Background: a gripper jaw rolls on rows of five balls between its own groove and a fixed rail. Each row needs a cage that spaces the balls and stops the row creeping out of the groove. Positions are from the middle ball's centre.

- Balls: 3 mm, at 3.7 mm pitch. They must stay in the cage while it is handled.
- The flat faces of jaw and rail lie 0.6 mm either side of the ball centres.
- Room: 24 mm along the row, 2.6 mm below it and 3.9 mm above.
- The jaw has a notch 6.9 mm long, from 2.1 mm above the row upward, and 1.2 mm deep from its face. The cage moves 3.5 mm relative to the jaw, and the notch may be used to limit it.
- Greased, 5 to 60 °C.
- 20,000 a year.

With 1.2 mm between jaw and rail, the cage is a flat acetal strip 1 mm thick, with 0.1 mm free on each side. Acetal is slippery and springy enough for snap pockets, and at 20,000 a year moulding is the cheap way.

The pockets are parts of a 3.06 mm sphere. At the strip's faces they narrow to 2.89 mm, so a 3 mm ball snaps in and stays while the filled cage is laid in place. Between neighbouring pockets 0.64 mm of plastic remains. The strip is 20.4 by 4.6 mm, with rounded corners.

A tab 3 mm wide stands on the upper edge and reaches 1.1 mm past the strip's face into the jaw's notch. The notch is 6.9 mm long, so 3 mm of tab and 3.5 mm of travel leave 0.2 mm at each end. If the row creeps, the tab meets the notch's end and is pushed back.

CAD program (build123d, mm):

```python
"""Ball retainer. The middle ball lies at the origin, the jaw toward -Z. The balls snap into spherical pockets."""

from build123d import *

RAIL_TOP = 48.8
BALL_COUNT = 5
BALL_PITCH = 3.7
BALL_H = 45.1
BALL_ROW = [((k - BALL_COUNT // 2) * BALL_PITCH, 0) for k in range(BALL_COUNT)]
CAGE_LENGTH, CAGE_WIDTH, CAGE_THICK, CAGE_R, CAGE_POCKET_D = 20.4, 4.6, 1, 1.5, 3.06
TAB_WIDTH = 3
TAB_REACH = 1.1


def panel(x0, x1, h0, h1, radius=0):
    """A rectangle between two corners."""
    with BuildSketch() as sketch:
        with Locations(((x0 + x1) / 2, (h0 + h1) / 2)):
            Rectangle(x1 - x0, h1 - h0)
        if radius:
            fillet(sketch.vertices(), radius)
    return sketch.sketch


with BuildPart() as retainer:
    extrude(panel(-CAGE_LENGTH / 2, CAGE_LENGTH / 2, -CAGE_WIDTH / 2, CAGE_WIDTH / 2, CAGE_R), CAGE_THICK / 2, both=True)
    extrude(Plane.XY.offset(CAGE_THICK / 2) * panel(-TAB_WIDTH / 2, TAB_WIDTH / 2, CAGE_WIDTH / 2, RAIL_TOP - BALL_H), -CAGE_THICK - TAB_REACH)
    with Locations(*BALL_ROW):
        Sphere(CAGE_POCKET_D / 2, mode=Mode.SUBTRACT)

result = retainer.part
```
